- Job: hold the stator and front bearing of a robot's shoulder motor, and centre that motor between reducer and joint housing.
- Datum: the face on the reducer; z runs rearward.
- Reducer at z = 0: Ø170, with a 140 mm recess 2 deep; twelve M6 screws on a 158 mm circle pass through into the housing; two M4 screws hold reducer and motor together on the bench.
- Housing: seat at z = 6, bore 148 mm, one 4 mm dowel on the screw circle.
- Stator: Ø130, 38 long, from z = 16; windings stand out 8 mm at each end. The rotor runs with a 0.6 mm gap.
- Bearing: Ø58 × 7, rear face at z = 6. Shaft seal Ø52 × 4 ahead of it; free room to z = −25.
- Rear plate: Ø144 at z = 65, four M4 screws, 7 mm engaged.
- Passes 1,530 Nm momentary from reducer to housing.
- 1,200 a year.

The 0.6 mm rotor gap decides how this is made. Stator bore, bearing bore and housing pilot all open or face rearward, so I turn them in one clamping from 6061-T6, and they share an axis.

The 6 mm flange lies between reducer and housing. At 1,530 Nm each of the twelve screws accounts for 1,530 / 0.079 / 12 = 1.6 kN, which the clamped faces carry. The pilot does the centring, so the dowel's hole is reamed to 4.1 mm and only clocks the drive.

Behind a short pilot of 147.95 mm the outside drops to 144, so the cartridge slides in freely. That leaves a 7 mm wall round the stator for the M4 threads. The stator has 0.06 mm of play for its adhesive and stands on a shoulder at z = 16. A nose, 61 mm across, reaches 6.5 mm forward to carry the seal, with a 1.5 mm web between seal and bearing.

The part in CadQuery (millimetres):

```python
"""Large motor cartridge."""

import math
import cadquery as cq

FIT = 0.05  # play of a pilot, off the shaft
BOND = 0.06
SEAT_PLAY = 0.03
LEAD_IN = 0.5
DRILL_POINT = 118
PITCH = {4: 0.7}
CLEARANCE = {6: 6.6}
INDEX_PLAY = 0.1
PILOT = 2
WEB = 1.5
HAT_PILOT = 1.8

seal, seal_width = 52, 4
bearing, bearing_width = 58, 7
plate = 5
screws, screw = 12, 6
dowel = 4
keep_screw = 4
bore = 148
reducer, mount_circle = 170, 158
cartridge, cartridge_flange, floor_drop = 144, 6, 0
nose_d = 61
plate_screw, plate_screw_length = 4, 12
PLATE_SCREW_START = 60
stator_d, stack, end_turns = 130, 38, 8

# Heights from the front of the flange
floor = cartridge_flange - floor_drop  # of the motor's room
stator = floor + 2 + end_turns
end = stator + stack + end_turns + 1 + PILOT
web = floor - bearing_width
nose = web - WEB - seal_width

seat = stator_d + BOND
hat_pilot = mount_circle - 3 * screw - FIT
bearing_seat = bearing + SEAT_PLAY


def tan(a):
    return math.tan(math.radians(a))


def turned(*corners):
    """A turned piece, from the corners (diameter, z) of its half section."""
    return (
        cq.Workplane("XZ")
        .polyline([(d / 2, z) for d, z in corners])
        .close()
        .revolve(360, (0, 0, 0), (0, 1, 0))
    )


def rims(*corners):
    """Picks the round edges at the given corners (diameter, z)."""
    return lambda e: e.geomType() == "CIRCLE" and any(
        abs(e.radius() - d / 2) < 1e-3 and abs(e.Center().z - z) < 1e-3 for d, z in corners
    )


def tapped(d, engaged):
    """A blind thread for a screw that enters so far."""
    p = PITCH[d]
    drill = round(d - p, 2)
    depth = round(engaged + 3.5 * p + 0.2, 1)
    tap_depth = round(engaged + 1.5 * p + 0.1, 1)
    return turned(
        (0, 0), (d, 0), (d, -tap_depth), (drill, -tap_depth),
        (drill, -depth), (0, -depth - drill / 2 / tan(DRILL_POINT / 2)),
    )


cartridge_blank = turned(
    (seal, nose), (nose_d, nose), (nose_d, -HAT_PILOT),
    (hat_pilot, -HAT_PILOT), (hat_pilot, 0),
    (reducer, 0), (reducer, cartridge_flange),
    (bore - FIT, cartridge_flange), (bore - FIT, cartridge_flange + 6),
    (cartridge, cartridge_flange + 8), (cartridge, end),
    (seat, end), (seat, stator), (stator_d - 3, stator), (stator_d - 3, floor),
    (bearing_seat, floor), (bearing_seat, web),
    (bearing - 4, web), (bearing - 4, web - 0.5),
    (seal - 3, web - 0.5), (seal - 3, web - WEB), (seal, web - WEB),
)
cartridge_blank = (
    cartridge_blank
    .edges().filter(rims((seal, nose), (nose_d, nose), (bearing_seat, floor)))
    .chamfer(LEAD_IN)
)
cartridge_blank = (
    cartridge_blank
    .edges().filter(rims(
        (hat_pilot, -HAT_PILOT), (reducer, 0), (reducer, cartridge_flange),
        (cartridge, end), (seat, end),
    ))
    .chamfer(0.3)
)
cartridge_blank = cartridge_blank.edges().filter(rims((stator_d - 3, floor))).fillet(1)

# Two screws hold reducer and motor together outside the housing; longer ones
# in their threads jack the drive out of it.
flange_top = cq.Workplane("XY", origin=(0, 0, cartridge_flange))
part = (
    cartridge_blank
    .copyWorkplane(flange_top)
    .polarArray(mount_circle / 2, 0, 360, screws)
    .hole(CLEARANCE[screw])
    .copyWorkplane(flange_top)
    .polarArray(mount_circle / 2, 540 / screws, 360, 2)
    .hole(keep_screw)
    .copyWorkplane(flange_top)
    .polarArray(mount_circle / 2, 180 + 180 / screws, 360, 1)
    .hole(dowel + INDEX_PLAY)
)

plate_thread = tapped(plate_screw, plate_screw_length - plate).val()
plate_screws = (
    cq.Workplane("XY", origin=(0, 0, end))
    .polarArray((cartridge + stator_d) / 4, PLATE_SCREW_START, 360, 4)
    .eachpoint(lambda loc: plate_thread.moved(loc), True)
)

result = part.cut(plate_screws)
```
